Design the lever that carries a breaker's toggle and stretches its two main springs as it swings 21° each way; 6,000 a year. Taking the pivot axis as datum, with the toggle's centreline as 0°, it turns on two 4 mm studs that reach inward from side frames at ±18 to ±15.4; it holds a 5.03 mm spring pin at radius 59.5, 6° to one side, and a 4 mm reset pin at radius 46, 35° to the other side, both 35 long. The toggle's foot sits flat at radius 66 between lips 22.2 apart and is held by a central M3 screw; the springs pull 300 N together, and a 26 mm long pin must pass between the lever's sides. A 5 mm link pin, 35 long, crosses the planes of both sides and comes as near as 8 to the pivot, axis to axis, on the spring pin's side.

Two pins and two studs need support on both sides, with the middle left open for springs and links. That makes a U: two legs joined by a bridge under the toggle. A progressive die pierces, trims and bends it from 2 mm S355.

- The legs' inner faces stand 31.2 apart, which clears the 26 mm pin. Outside, 0.4 remains to each frame, so the lever can't leave its studs.
- The bridge is 22 wide for the toggle's lips, with a clinch nut's hole in the middle for the M3 screw.
- Each leg grows from a 9 mm boss at the pivot to the bridge's width, with a shoulder out to the reset pin. The boss can't be wider: the leg passes the link pin by only 0.5.
- The holes are drilled and reamed through both legs after bending, so the pins press in straight. The pivot is 4.2 and runs free.
- Half the spring load on one hole is 150 / (5 x 2) = 15 MPa.

The part in FreeCAD (millimetres):

```python
"""Handle lever. The pivot axis is Z and the toggle's centreline is Y, so the brief's 0° is 90° here."""

import FreeCAD as App
import Part
from FreeCAD import Vector
from math import cos, radians, sin, tan


def polar(radius, angle, origin=(0, 0)):
    return (origin[0] + radius * cos(radians(angle)), origin[1] + radius * sin(radians(angle)))


def turned(point, angle, origin=(0, 0)):
    """Where a point of a lever lies when the lever stands at that angle on its pivot."""
    return polar(point[1], angle + 90, polar(point[0], angle, origin))


SHEET = 2
BEND = 2  # inside radius
RUN = 0.1  # play of a pin in a reamed hole
UNDER = 0.02  # a pressed dowel's hole is reamed so much under its size
PIN, SMALL_PIN = 5, 4
LEVER_X = 15.6
SPRING_PIN_R, SPRING_PIN_ANGLE, RESET_PIN_R, RESET_PIN_ANGLE = 59.5, 84, 46, 125
LEVER_TOP, LEVER_BRIDGE, LEVER_HUB = 66, 22, 9
LEVER_HOLES = {(0, 0): SMALL_PIN + 2 * RUN, polar(SPRING_PIN_R, SPRING_PIN_ANGLE): PIN, polar(RESET_PIN_R, RESET_PIN_ANGLE): SMALL_PIN - UNDER}


def outline(points):
    """The edges from the first to the last of (x, y) corners; a third number rounds that corner."""
    corners = [Vector(p[0], p[1], 0) for p in points]
    edges, start = [], corners[0]
    for i in range(1, len(points) - 1):
        corner = corners[i]
        if len(points[i]) == 3:
            radius = points[i][2]
            back = (corners[i - 1] - corner).normalize()
            ahead = (corners[i + 1] - corner).normalize()
            half_angle = back.getAngle(ahead) / 2
            reach = radius / tan(half_angle)
            first, last = corner + back * reach, corner + ahead * reach
            middle = corner + (back + ahead).normalize() * (radius / sin(half_angle) - radius)
            edges.append(Part.LineSegment(start, first).toShape())
            edges.append(Part.Arc(first, middle, last).toShape())
            start = last
        else:
            edges.append(Part.LineSegment(start, corner).toShape())
            start = corner
    edges.append(Part.LineSegment(start, corners[-1]).toShape())
    return edges


def across(x, face):
    """A face of y and z, at x, looking to the right."""
    turn = App.Rotation(Vector(1, 1, 1), 120)  # x to y, y to z
    return face.transformed(App.Placement(Vector(x, 0, 0), turn).toMatrix())


CLINCH = {3: (4.2, 6.3, 1.5), 4: (5.4, 7.9, 2), 5: (6.4, 8.7, 2), 6: (8.7, 11, 4)}  # shank, body, height

outer, half, boss = LEVER_X + SHEET, LEVER_BRIDGE / 2, LEVER_HUB / 2
reset, neck = polar(RESET_PIN_R, RESET_PIN_ANGLE), LEVER_TOP - SHEET - BEND - 1

# the bridge, a bent sheet
inside = LEVER_TOP - SHEET
section = [(neck, -outer), (LEVER_TOP, -outer, BEND + SHEET), (LEVER_TOP, outer, BEND + SHEET), (neck, outer)]
section += [(neck, LEVER_X), (inside, LEVER_X, BEND), (inside, -LEVER_X, BEND), (neck, -LEVER_X), (neck, -outer)]
bridge = across(-half, Part.Face(Part.Wire(outline(section)))).extrude(Vector(2 * half, 0, 0))

# the two legs, closed by the round of the hub
leg = [(boss, 0), (boss, 15, 10), (half, SPRING_PIN_R - 6, 10), (half, neck), (-half, neck), (-half, RESET_PIN_R + 4, 4)]
leg += [(*turned((7, boss), RESET_PIN_ANGLE, reset), boss), polar(boss, RESET_PIN_ANGLE + 90)]
hub = Part.Arc(Vector(*leg[-1], 0), Vector(0, -boss, 0), Vector(*leg[0], 0)).toShape()
plate = Part.Face(Part.Wire(outline(leg) + [hub])).extrude(Vector(0, 0, SHEET))
legs = [plate.translated(Vector(0, 0, z)) for z in (LEVER_X, -outer)]

lever = bridge.multiFuse(legs).removeSplitter()
for at, size in LEVER_HOLES.items():
    lever = lever.cut(Part.makeCylinder(size / 2, 2 * outer, Vector(*at, -outer)))
lever = lever.cut(Part.makeCylinder(CLINCH[3][0] / 2, SHEET, Vector(0, inside, 0), Vector(0, 1, 0)))

result = lever.removeSplitter()
Part.show(result)
```
